- Leads liquid from a hose down into a 60 ml bottle, and is dipped in and drawn out up to 30 times a minute.
- Heights are from the bottle's underside, with the nozzle at its lowest.
- Bottle: neck's rim at 90 mm, opening Ø20 mm. Air must escape past the nozzle.
- Tip: a bought anti-drip tip with an M8 × 1 thread, 6 mm long. Its body is Ø10 and 8 mm long, and its lower end stands at 10 mm.
- Arm: from 99 to 111 mm, with a Ø10.1 mm hole and an M4 set screw from the side.
- Hose: soft silicone, 8 mm bore, pushed on above the arm over at least 25 mm and held by an ear clip.
- Flow: 50 ml/s of water-thin cosmetics or cleaners. All wetted surfaces are flushed between products.
- 40 a year.

Everything along its length wants one diameter. The arm takes Ø10, the tip is Ø10, and an 8 mm hose stretches over Ø10 and grips. A plain length of tube, sawn to 120 mm, therefore does the job in all but its upper end. It runs from the tip's shoulder at 18 mm to 138 mm, which leaves 27 mm above the arm for the hose.

Left square, the upper end's Ø10 edge would shave or split the 8 mm hose as it is pushed on. That end therefore has a 1 mm chamfer outside, down to Ø8, with its edges smoothed and the bore deburred. That leaves 26 mm of full diameter for the hose, still over the 25 mm asked.

The material is 316 stainless, passivated, because cosmetics and cleaners can hold salts and the surface is flushed often.

A 1.5 mm wall leaves a Ø7 bore. At 50 ml/s the liquid moves at 50,000 / 38.5 = 1,300 mm/s. The lower end is tapped M8 × 1 to a depth of 7 mm, which leaves 1 mm of wall outside the thread: enough for a tip that carries no load, but it must not be overtightened. In the Ø20 neck there is 5 mm all round for air.

The part in CadQuery (millimetres):

```python
"""Nozzle. Its lower end is z = 0, which is 18 mm above the bottle's underside."""

import cadquery as cq

NOZZLE_D = 10
NOZZLE_WALL = 1.5
NOZZLE_L = 120
HOSE_LEAD_IN = 1  # down to the hose's bore of 8; its edges are smoothed
TIP_M = 8
TIP_THREAD = 6


def make_nozzle():
    return (
        cq.Workplane("XY")
        .circle(NOZZLE_D / 2)
        .extrude(NOZZLE_L)
        .faces(">Z")
        .edges()
        .chamfer(HOSE_LEAD_IN)
        .faces("<Z")
        .workplane()
        .cboreHole(NOZZLE_D - 2 * NOZZLE_WALL, TIP_M, TIP_THREAD + 1)
    )


result = make_nozzle()
```
